A hand screw locks each folding arm of a drone, and this piece is its nut. It sits on the hub's upper plate. Datum: the screw's axis, in the plate's top face; outboard is positive.

Four M3 screws go down through it and the plate into the joint block, at −12 and +25, 28 either side. The plate ends at +32.

The lock screw is M10 × 1.5 with a 40 mm head, whose underside stands 14.5 above the plate when locked. The screw carries a 12 mm clip at its lower end, with its upper face 1.1 below the datum when locked. After four turns, 6 mm, the clip must meet this piece and end the travel. An O-ring of 20 mm bore and 2 mm cord goes under the head to stop it shaking loose.

Load: about 500 N upward from a finger-tight screw, and 200 N sideways from the arm's weight in a hard landing. 1,800 a year.

The screw needs thread length, but the rest of the piece only spreads load to four screws. So a 28 mm boss, 14 mm high, rises from a 6 mm flange, 45 × 64 mm, milled from 6061-T6.

A 13 mm bore from below is 4.9 mm deep. That is the clip's 6 mm of travel less the 1.1 mm it starts below the plate, so the bore's floor stops the screw after four turns. The M10 thread has the remaining 9.1 mm.

The boss ends 0.5 mm under the screw's head. A groove 1.1 mm deep in its top leaves the 2 mm O-ring 1.6 mm of height, a squeeze of a fifth, and that friction holds the knob. The groove's mean diameter of 22.7 mm stretches the ring slightly, so it stays in place.

Three scoops between the screw holes take weight off the flange.

CAD program (CadQuery, mm):

```python
"""Lock plate. Origin on the knob's axis. Its screws are tightened with the knob home, which takes up the tolerances."""

import cadquery as cq

M3_CLEAR = 3.4
PLATE_T = 2
GAP = 50
DECK_Z = GAP / 2 + PLATE_T
ROOT_ROWS = (121, 158)
YOKE_FROM, YOKE_TO, YOKE_W = 117, 162, 64
YOKE_SCREW_Y = 28
KNUCKLE_H = 48
LOCK_R = 133
LOCK_PLATE_T, LOCK_SCOOP_D, LOCK_SCOOP_DEPTH = 6, 26, 11
LOCK_BOSS_D = 28
LOCK_H = 14
KEEPER_BORE = 13
BRAKE_GROOVE_D = 22.7
BRAKE_GROOVE_W = 2.5
BRAKE_GROOVE_DEPTH = 1.1
KNOB_THREAD = 10
KNOB_PITCH = 1.5
KNOB_TURNS = 4
KEEPER_Z = 1.2
CLIP_T = 0.7
KEEPER_DEPTH = KNUCKLE_H / 2 + KEEPER_Z + CLIP_T + KNOB_TURNS * KNOB_PITCH - DECK_Z
YOKE_SCREWS = [(x, s * YOKE_SCREW_Y) for x in ROOT_ROWS for s in (-1, 1)]

plate_x = (YOKE_FROM + YOKE_TO) / 2 - LOCK_R

side_scoops = (
    cq.Workplane("XY")
    .pushPoints([(plate_x, -YOKE_W / 2), (plate_x, YOKE_W / 2)])
    .rect(LOCK_SCOOP_D, 2 * LOCK_SCOOP_DEPTH)
    .extrude(LOCK_PLATE_T)
    .edges("|Z")
    .fillet(8)
)
end_scoop = (
    cq.Workplane("XY")
    .center(YOKE_TO - LOCK_R, 0)
    .rect(2 * LOCK_SCOOP_DEPTH + 6, LOCK_SCOOP_D + 6)
    .extrude(LOCK_PLATE_T)
    .edges("|Z")
    .fillet(8)
)
boss = cq.Workplane("XY").circle(LOCK_BOSS_D / 2).extrude(LOCK_H)

result = (
    cq.Workplane("XY")
    .center(plate_x, 0)
    .rect(YOKE_TO - YOKE_FROM, YOKE_W)
    .extrude(LOCK_PLATE_T)
    .edges("|Z")
    .fillet(4)
    .cut(side_scoops)
    .cut(end_scoop)
    .union(boss)
    .faces("<Z")
    .workplane(origin=(0, 0, 0))
    .hole(KEEPER_BORE, KEEPER_DEPTH)
    .faces(">Z")
    .workplane(origin=(0, 0, 0))
    .circle((BRAKE_GROOVE_D + BRAKE_GROOVE_W) / 2)
    .circle((BRAKE_GROOVE_D - BRAKE_GROOVE_W) / 2)
    .cutBlind(-BRAKE_GROOVE_DEPTH)
    .faces(">Z")
    .workplane(origin=(0, 0, 0))
    .hole(KNOB_THREAD)
    .faces(">Z")
    .workplane(origin=(0, 0, 0))
    .pushPoints([(x - LOCK_R, y) for x, y in YOKE_SCREWS])
    .hole(M3_CLEAR)
)
```
